Design the skin for half of an upright UV lamp tower; a second one closes the rear. Heights are from the floor, distances from the tower's axis, in mm.

- Foot: a ring 326 x 270, its top at 376, goes inside the skin.
- Inner floor: 502 to 507 high, 323 wide, flat 100.5 in front. Its seal needs the skin 2 away.
- Two columns, 86 either side of centre, with faces 102.5 in front. A 3 thick front plate, 197 wide, clamps the skin to them with M3 screws at 540, 780 and 1,020.
- Openings, 550 high about 780: front 140 wide; sides 114 wide, half in each skin. A 22 dome looks out in front at 1,090.
- Radars at 1,090 look out through the sides.
- A separate head fills the top from 1,120.

Keep the tower within 350 x 290. It is wiped daily. 600 a year.

Radar has to pass, so the skin is plastic. At 600 a year and nearly 900 mm tall it is vacuum-formed, in ASA with a 2.5 mm wall, and painted.

The tower is 332 x 276 mm over both halves. Each half's curve is centred 7 mm behind the seam, so its sides still lean almost 3 degrees there and leave the tool. In front a recess 200 mm wide has its floor 105 mm from the axis. Its inside then lies on the columns at 102.5, and the front plate sits in it. The recess walls slope 30 degrees, which also helps forming.

The front window is cut 145 mm wide, 2.5 mm larger at each side than the plate's, so the plate hides the routed edge. The sills stay level at 505. The side windows are cut half in each skin, with arched ends. Above 1,120 the front is cut away for the head, which leaves two pointed side pieces. The halves meet with a 0.5 mm gap.

CAD program (CadQuery, mm):

```python
"""Tower shell."""

import math
import cadquery as cq

SIDES = (1, -1)
CLEAR = {3: 3.4, 4: 4.5, 5: 5.5, 6: 6.6, 8: 9}  # clearance holes by thread


def both(x, *rest):
    return [(s * x, *rest) for s in SIDES]


def tan(degrees):
    return math.tan(math.radians(degrees))


JOINT_GAP = 0.5
TRIM = 12  # formed wall that runs on past a trimmed edge
TOWER_W, TOWER_D, TOWER_R, SHELL_WALL = 332, 276, 145, 2.5
SHELL_Z, HEAD_Z, TIP_Z = 368, 1120, 1253
RECESS_Y, RECESS_W, RECESS_Z, RECESS_R, RECESS_SLOPE = 105, 200, 459, 50, 30
FASCIA_T = 3
BAY_Z, BAY_H, BAY_W, SIDE_BAY_W = 780, 550, 140, 114
SIDE_BAY_X, SIDE_BAY_ARCH = 145, 25
PIR_Z, PIR_D = 1090, 22
FASCIA_SCREW_ZS = (540, 780, 1020)
HEIGHT = 1300
COLUMN_X = 86
FASCIA_SCREWS = [(s * COLUMN_X, z) for s in SIDES for z in FASCIA_SCREW_ZS]


def half_oval(inset):
    """The front shell's curve. Its arcs are centred behind the seam, which gives it draft there."""
    plan = cq.Workplane("XY", origin=(0, TOWER_R - TOWER_D / 2, SHELL_Z - TRIM))
    return plan.slot2D(TOWER_W - 2 * inset, 2 * (TOWER_R - inset))


def shell_body(inset):
    """The front half of the tower, with the U-shaped recess for the fascia."""
    grow, floor = inset * tan(45 - RECESS_SLOPE / 2), inset - RECESS_Y
    in_recess = lambda e: RECESS_Z - 40 < e.BoundingBox().zmin < HEAD_Z
    on_floor = lambda e: abs(e.BoundingBox().ymin - floor) < 0.01
    front = cq.Workplane("XZ", origin=(0, 3, 0)).rect(2 * TOWER_W, 4 * TIP_Z).extrude(TOWER_D)
    outline = (
        cq.Sketch()
        .rect(RECESS_W + 2 * grow, HEIGHT)
        .vertices()
        .fillet(RECESS_R + grow)
        .reset()
    )
    recess = (
        cq.Workplane("XZ", origin=(0, floor, RECESS_Z - grow + HEIGHT / 2))
        .placeSketch(outline)
        .extrude(45, taper=-RECESS_SLOPE)
    )
    body = half_oval(inset).extrude(TIP_Z - SHELL_Z + 2 * TRIM).intersect(front).cut(recess)
    body = (
        body.edges()
        .filter(lambda e: in_recess(e) and e.BoundingBox().ymax < floor - 1)
        .fillet(6 - inset)
    )
    return body.edges().filter(lambda e: in_recess(e) and on_floor(e)).fillet(2 + inset)


def petal_cut():
    """What is trimmed from the shell's top, seen from the front: it leaves two pointed petals."""
    start = (RECESS_W / 2 + 1, HEAD_Z + 3)
    tip = (TOWER_W / 2 - 1, TIP_Z)
    lean = 2 * math.atan2(tip[0] - start[0], tip[1] - start[1])  # of the flare at its tip
    beyond = (tip[0] + 8 * math.sin(lean), tip[1] + 8 * math.cos(lean))
    return (
        cq.Workplane("XZ")
        .moveTo(0, HEAD_Z - 6)
        .lineTo(RECESS_W / 2 - 8, HEAD_Z - 6)
        .tangentArcPoint(start, relative=False)
        .tangentArcPoint(tip, relative=False)
        .lineTo(*beyond)
        .lineTo(0, beyond[1])
        .close()
        .extrude(TOWER_D)
        .mirror("YZ", union=True)
    )


def bay_window(grow):
    """The shell's is larger than the fascia's, but their sills are level."""
    pir = cq.Workplane("XZ").center(0, PIR_Z).circle(PIR_D / 2 + 0.5 + grow).extrude(TOWER_D)
    return (
        cq.Workplane("XZ")
        .center(0, BAY_Z + grow / 2)
        .rect(BAY_W + 2 * grow, BAY_H + grow)
        .extrude(TOWER_D)
        .edges("|Y")
        .fillet(4 + 2 * grow)
        .union(pir)
    )


envelope = cq.Workplane("XY", origin=(0, -JOINT_GAP / 2 - TOWER_D, SHELL_Z)).box(
    2 * TOWER_W, TOWER_D, TIP_Z - SHELL_Z, centered=(True, False, False)
)

# half of each side bay, with arched ends
side_bays = (
    cq.Workplane("XZ")
    .pushPoints(both(SIDE_BAY_X + 2 * SIDE_BAY_ARCH, BAY_Z))
    .rect(4 * SIDE_BAY_ARCH, BAY_H)
    .extrude(SIDE_BAY_W / 2)
    .edges("|Y")
    .fillet(SIDE_BAY_ARCH)
)

screw_holes = (
    cq.Workplane("XZ", origin=(0, -RECESS_Y - FASCIA_T, 0))
    .pushPoints(FASCIA_SCREWS)
    .circle(CLEAR[4] / 2)
    .extrude(-2 * FASCIA_T)
)

shell = (
    shell_body(0)
    .cut(shell_body(SHELL_WALL))
    .intersect(envelope)
    .cut(petal_cut())
    .cut(bay_window(SHELL_WALL))
    .cut(side_bays)
    .cut(screw_holes)
)

result = shell
```
